Middle body of a fanless servo motor: it holds the stator and sheds its heat. Positions are from the front face.

- End shields meet it at 0 and 84 mm, with spigots 86.98 across and 4 long, each with a 1.5 mm O-ring at its root.
- Stator stack 85.08 across, from 10 to 54 mm, fitted from the front. Each sheet has a nose 4 wide, reaching radius 43.15, at 225°. It must not turn at 6.6 Nm, even 60 K warmer than at assembly.
- Four tie rods on a 102 circle, on the diagonals, with 7.8 mm collars; 20 kN in all.
- On top, a 32.4 square connector riser centred at 62.5 mm, seated 47.2 from the axis, gasket bore 26. Its two M3 screws are 9.6 either side of centre. An M3 earth screw and an 8 mm lead grommet also lie inside the gasket.
- About 65 W of heat, air at 40 °C, dust and splashes.
- Within 120 mm square; 5,000 a year.

Everything except the bores and the riser seat is constant along the length, so an extrusion in 6063-T6 gives fins, key groove and rod ways in one section. It is sawn, bored from both ends and milled on top.

Each side has seven fins 5 mm deep. At the groove floors, 5 mm of wall remains round the stator.

The stator seat is 85 mm, a shrink of 0.08 mm, and ends at a shoulder at 54 mm. At 60 K, aluminium outgrows steel by 85 × 11×10⁻⁶ × 60 = 0.056 mm, so the fit alone cannot be trusted. A groove 4.4 mm wide keys the noses. Their 0.4 mm of play there would still let the stack turn by half a degree, so it is also bonded in. The groove stops at radius 43.4, just inside the 43.5 spigot bore, so it never cuts the O-ring's seat.

The rod ways are 8.2 mm, close round the collars, and lie outside the O-rings. The M3 holes in the riser seat run through to the inside, which is harmless because the gasket surrounds them.

CAD program (CadQuery, mm):

```python
"""Housing, built along z from its front face at z = 0 to the rear, with y up; angles run from x toward y.

Stations (..._AT) count from the motor's flange face, 46 mm ahead of the housing's front face.
"""

import math
import cadquery as cq

HALF = 52.5  # 105 square, over flange and fins
HOUSING_AT = 46
HOUSING_L = 84
LEAD_IN = 0.5
QUARTERS = (0, 90, 180, 270)
FIN_PITCH, FIN_T, INNER_FINS = 6, 2.6, 5
FIN_FIELD = 21.2  # to the outer face of the two thick fins
GROOVE_W, GROOVE_FLOOR = FIN_PITCH - FIN_T, 47.5
FLUTES, FLUTE_PITCH, FLUTE_R, FLUTE_DEPTH = 3, 1.1, 0.4, 0.25  # along each flank of the housing's fins
SLOT_OUT, SLOT_FLOOR, SLOT_LIP, SLOT_UNDERCUT = 29.8, 43.5, 48.3, 1.6
LIP_OUT, CHANNEL_FLAT = 35, 59.2  # a channel's flat is measured along the diagonal
LIP_FOOT = CHANNEL_FLAT * math.sqrt(2) - LIP_OUT
ROD_CIRCLE_R = 51
ROD_WAY = 8.2  # through the housing; the rods' collars clock it
SPIGOT_D = 87
SPIGOT_L = 4
REBATE_W = 2.1
REBATE_DEPTH = 1.15
EXTRUDED_BORE = 82
KEY_ANGLE, KEY_GROOVE_W, KEY_GROOVE_R = 225, 4.4, 43.4  # a groove from end to end, which guides and keys the stator
RISER_AT = 108.5
RISER_CORNER = 3
RISER_FLOOR, POCKET_W = 47.2, 33
LEAD_HOLE_AT, LEAD_HOLE_D, EARTH_SCREW_AT = 116.3, 8, 104.5  # the lead hole opens over the rear edge of the coil ends, in reach from the housing's open end
RISER_SCREW_Y = 9.6
STACK_AT, SHEETS, SHEET_T = 56, 88, 0.5
STACK_L = SHEETS * SHEET_T
STACK_END_AT = STACK_AT + STACK_L
STATOR_D = 85


def outline(corners):
    """A closed outline through corners (x, y, radius), counter-clockwise."""
    plan = cq.Workplane("XY")
    for i, (x, y, radius) in enumerate(corners):
        corner = cq.Vector(x, y)
        back = (cq.Vector(*corners[i - 1][:2]) - corner).normalized()
        ahead = (cq.Vector(*corners[(i + 1) % len(corners)][:2]) - corner).normalized()
        angle = back.getAngle(ahead) / 2
        setback = radius / math.tan(angle)
        start, end = corner + back * setback, corner + ahead * setback
        middle = corner + (back + ahead).normalized() * (radius / math.sin(angle) - radius)
        plan = plan.lineTo(start.x, start.y) if i else plan.moveTo(start.x, start.y)
        plan = plan.threePointArc((middle.x, middle.y), (end.x, end.y))
    return plan.close()


def turned(corners):
    """A body of revolution about z, from its corners (r, z)."""
    return cq.Workplane("XZ").polyline(corners).close().revolve(360, (0, 0), (0, 1))


def spigot_seat(d, length, z, way):
    """Corners (r, z) of the rebate and bore that take a spigot, from a face at z inward along way."""
    r = d / 2
    return [(r + REBATE_W, z), (r + REBATE_W, z + way * REBATE_DEPTH), (r + 0.3, z + way * REBATE_DEPTH),
            (r, z + way * (REBATE_DEPTH + 0.3)), (r, z + way * (length + 0.3))]


def housing_corners():
    """The extrusion's outline as corners (x, y, radius), counter-clockwise."""
    half = []
    for k in range((INNER_FINS + 1) // 2):
        x = (k + 0.5) * FIN_PITCH
        half += [(x - GROOVE_W / 2, HALF, 0.4), (x - GROOVE_W / 2, GROOVE_FLOOR, 1.2), (x + GROOVE_W / 2, GROOVE_FLOOR, 1.2), (x + GROOVE_W / 2, HALF, 0.4)]
    near, far = FIN_FIELD - SLOT_UNDERCUT, SLOT_OUT + SLOT_UNDERCUT
    half += [(FIN_FIELD, HALF, 0.4), (FIN_FIELD, SLOT_LIP, 0.4), (near, SLOT_LIP, 0.6), (near, SLOT_FLOOR, 0.6), (far, SLOT_FLOOR, 0.6), (far, SLOT_LIP, 0.6),
             (SLOT_OUT, SLOT_LIP, 0.4), (SLOT_OUT, HALF, 0.4), (LIP_OUT, HALF, 0.4), (LIP_OUT, LIP_FOOT, 0.6)]
    side = half[::-1] + [(-x, y, r) for x, y, r in half]
    corners = []
    for _ in QUARTERS:
        corners += side
        side = [(-y, x, r) for x, y, r in side]
    return corners


def housing_extrusion():
    body = (
        outline(housing_corners())
        .moveTo(0, 0).circle(EXTRUDED_BORE / 2)
        .polarArray(ROD_CIRCLE_R, 45, 360, 4).circle(ROD_WAY / 2)
        .extrude(HOUSING_L)
    )
    flanks = [(k - INNER_FINS / 2) * FIN_PITCH + side * (GROOVE_W / 2 + FLUTE_DEPTH - FLUTE_R) for k in range(INNER_FINS + 1) for side in (-1, 1)]
    flutes = (
        cq.Workplane("XY")
        .pushPoints([(x, HALF - (k + 1) * FLUTE_PITCH) for x in flanks for k in range(FLUTES)])
        .circle(FLUTE_R)
        .extrude(HOUSING_L)
    )
    for angle in QUARTERS:
        body = body.cut(flutes.rotate((0, 0, 0), (0, 0, 1), angle))
    key_groove = (
        cq.Workplane("XY")
        .center(KEY_GROOVE_R - KEY_GROOVE_W / 2, 0)
        .rect(KEY_GROOVE_W, KEY_GROOVE_W)
        .extrude(HOUSING_L)
        .edges("|Z").fillet(0.4)
        .rotate((0, 0, 0), (0, 0, 1), KEY_ANGLE)
    )
    return body.cut(key_groove)


def housing_front_bore():
    """Spigot seat and stator seat, which ends at a shoulder."""
    seat, r, end = spigot_seat(SPIGOT_D, SPIGOT_L, 0, 1), STATOR_D / 2, STACK_END_AT - HOUSING_AT
    return [*seat, (r + LEAD_IN, seat[-1][1]), (r, seat[-1][1] + 1), (r, end), (EXTRUDED_BORE / 2 - 0.5, end)]


def housing_rear_bore():
    seat = spigot_seat(SPIGOT_D, SPIGOT_L, HOUSING_L, -1)
    return [*seat, (EXTRUDED_BORE / 2 - 0.5, seat[-1][1])]


RISER_SCREWS = [(0, side * RISER_SCREW_Y) for side in (-1, 1)]
SEAT_SCREWS = [*RISER_SCREWS, (EARTH_SCREW_AT - RISER_AT, 0)]  # all inside the gasket

floor = cq.Plane(origin=(0, RISER_FLOOR, RISER_AT - HOUSING_AT), xDir=(0, 0, 1), normal=(0, 1, 0))

housing = housing_extrusion()
for bore in (housing_front_bore(), housing_rear_bore()):
    housing = housing.cut(turned([(0, bore[0][1]), *bore, (0, bore[-1][1])]))

pocket = cq.Workplane(floor).rect(POCKET_W, POCKET_W).extrude(HALF).edges("|Y").fillet(RISER_CORNER)
housing = (
    housing.cut(pocket)
    .copyWorkplane(cq.Workplane(floor))
    .pushPoints([(LEAD_HOLE_AT - RISER_AT, 0)]).hole(LEAD_HOLE_D, 11)
    .pushPoints(SEAT_SCREWS).hole(3, 11)
)

result = housing
```
